Position: the middle cross member of a rail cart's frame, directly under the deck. It ties two long beams whose facing sides are 736 mm apart, and it also carries both travel limit switches.

Take x from the cart's centre line. Each switch bracket is held from below by two M6 bolts, 30 mm apart across the cart, centred at x = -50 and x = +50. All four bolts are in one line. Leads running along the cart pass through the member at x = 0 and x = 100, 50 mm below the deck, in grommets for 25 mm holes.

Assume the worst: the whole 2,500 kg proof load standing on this one member, spread along it. Keep within 120 mm below the deck. Dusty, dry hall; 40 a year.

A rolled channel does both jobs: its upright web takes the leads, and its lower flange gives the brackets a flat face. I use 100 x 50 x 6 in S235, sawn to 736 mm, so only holes are left to make.

The full proof load is 24.5 kN. Spread over 736 mm it bends the channel with 24.5 x 0.736 / 8 = 2.25 kN m. With a section modulus of about 33,000 mm³, less a little for a bolt hole in the flange, that is about 70 MPa against 235.

The two 25 mm lead holes lie at half depth, where bending stress is near zero. The four M6 threads are tapped straight into the 6 mm lower flange, at x = ±35 and ±65 and halfway across its width. No nuts are needed inside the channel, where a spanner would be hard to use once the deck is on.

The part in FreeCAD (millimetres):

```python
"""Switch beam. The cross beam that carries the two limit switches."""

import FreeCAD as App
import Part
from FreeCAD import Vector

FLAG_X = 50
BEAM_X = 395
BEAM_GAP = 34
WEB_T = 10
CROSS_H, CROSS_W, CROSS_T = 100, 50, 6  # channel
CROSS_L = 2 * (BEAM_X - BEAM_GAP / 2 - WEB_T)
GROMMET_HOLE = 25
GROMMET_XS = (0, 100)
SWITCH_BOLTS = 30
Y = Vector(0, 1, 0)

CROSS_TAPS = [side * FLAG_X + way * SWITCH_BOLTS / 2 for side in (-1, 1) for way in (-1, 1)]


def make_cross_beam():
    beam = Part.makeBox(CROSS_L, CROSS_W, CROSS_H, Vector(-CROSS_L / 2, 0, -CROSS_H / 2))
    inside = Part.makeBox(CROSS_L, CROSS_W, CROSS_H - 2 * CROSS_T,
                          Vector(-CROSS_L / 2, CROSS_T, -CROSS_H / 2 + CROSS_T))
    beam = beam.cut(inside)
    for x in GROMMET_XS:
        beam = beam.cut(Part.makeCylinder(GROMMET_HOLE / 2, 2 * CROSS_W, Vector(x, -CROSS_W, 0), Y))
    return beam


beam = make_cross_beam()
for x in CROSS_TAPS:
    beam = beam.cut(Part.makeCylinder(3, CROSS_H, Vector(x, CROSS_W / 2, -CROSS_H)))  # M6

result = beam
Part.show(result)
```
